Two flat links of a toy's wheel lie face to face, and a child must be able to pin them together and take them apart with bare fingers.

- Each link is 5 mm thick, with a 3.6 mm hole right through.
- At each face the hole widens to a mouth: 4.2 mm wide for the first 0.5 mm, then a 45° slope to the straight bore, 0.8 mm deep.
- The pin goes in from one side only and has to keep the links closed.
- It carries the wheel's load across the joint: about 0.5 N in use, about 4 N when a child leans on the toy.
- It goes in with about 10 N and comes out with about 18 N.
- The joint is opened and closed many times.
- One toy uses twelve, so 2,400,000 are needed a year.

With 2.4 million a year, this has to be one small piece from a simple mould. Its 3.5 mm shank passes both links. The end is split, and two 0.3 mm barbs spring out 9.2 mm under the head, in the far link's mouth. Their slopes pull the links together against the head.

The slot is 1.4 mm wide and reaches 4.6 mm behind the barbs. Each half is a D, 1.05 mm thick, whose round side lies 0.62 mm from its neutral axis. Bending the halves in by 0.3 mm strains them by about 3 × 0.62 × 0.3 / 4.6² = 2.6 %, which suits acetal. The forces in and out are estimates to be tested.

The head is 4.5 mm across, wider than the hole's mouth, and 4 mm high for a grip. Two flats near its top, 3.3 mm apart, help the fingers. The pin lies in the parting with its slot along the pull, so it moulds without slides.

The part in CadQuery (millimetres):

```python
"""Head pin. Goes through two links; its barbs draw them together against its head."""

import cadquery as cq

HOLE = 3.6
LINK = 5  # thickness of every link
SLIP = 0.05  # a plain pin is this much smaller than its hole, this pin's shank twice as much
SPLIT = (1.4, 4.6)  # width of the slot, its depth behind the barbs
BARB = (0.3, 1.8, 1)  # height over the hole's edge, width, length
PRELOAD = 0.06  # the barbs' slopes draw the pin's shoulder home by this much
MOUTH = 0.8  # depth of a link's mouth, to the straight bore
SHOULDER = 4.5  # stops on the link's face, 0.15 round its mouth
LEAD = 0.2  # the barbs' slopes begin this far inside the hole's edge
TIP = 0.4  # chamfer at a pin's end
PIN_HEAD = 4  # height
SHANK = HOLE - 2 * SLIP  # of the headed pins, which are not split near their head


def turned(*profile):
    """A round body through (radius, z) corners, closed along the z axis."""
    points = [(0, profile[0][1]), *profile, (0, profile[-1][1])]
    return cq.Workplane("XZ").polyline(points).close().revolve(360, (0, 0, 0), (0, 1, 0))


def barbs(z):
    """Two barbs along x on a pin that points to -z; the straight bore that they snap out of ends at z."""
    r, (high, width, length) = HOLE / 2, BARB
    ring = turned(
        (r - LEAD, z + LEAD + PRELOAD),
        (r + high, z - high + PRELOAD),
        (r + high, z - high - 0.05),
        (r - SLIP - 0.02, z - length),
    )
    return ring.intersect(cq.Workplane("XY", origin=(0, 0, z)).box(2 * HOLE, width, 4 * length))


def split(z):
    """The slot between those barbs, round at its root, up to the pin's tip."""
    half = SPLIT[0] / 2
    root, end = z + SPLIT[1] - half, z - BARB[2]
    return (
        cq.Workplane("XZ")
        .moveTo(-half, end)
        .lineTo(-half, root)
        .threePointArc((0, root + half), (half, root))
        .lineTo(half, end)
        .close()
        .extrude(LINK, both=True)
    )


catch = 2 * LINK - MOUTH
tail = BARB[2]

pin = turned(
    (SHANK / 2 - TIP, -catch - tail),
    (SHANK / 2, -catch - tail + TIP),
    (SHANK / 2, 0),
    (SHOULDER / 2, 0),
    (SHOULDER / 2, PIN_HEAD - TIP),
    (SHOULDER / 2 - TIP, PIN_HEAD),
)

# finger flats
flats = (
    cq.Workplane("XY", origin=(0, 0, PIN_HEAD))
    .pushPoints([(0, SHOULDER - 0.6), (0, 0.6 - SHOULDER)])
    .box(2 * SHOULDER, SHOULDER, 2.4)
)

result = pin.cut(flats).union(barbs(-catch)).cut(split(-catch))
```
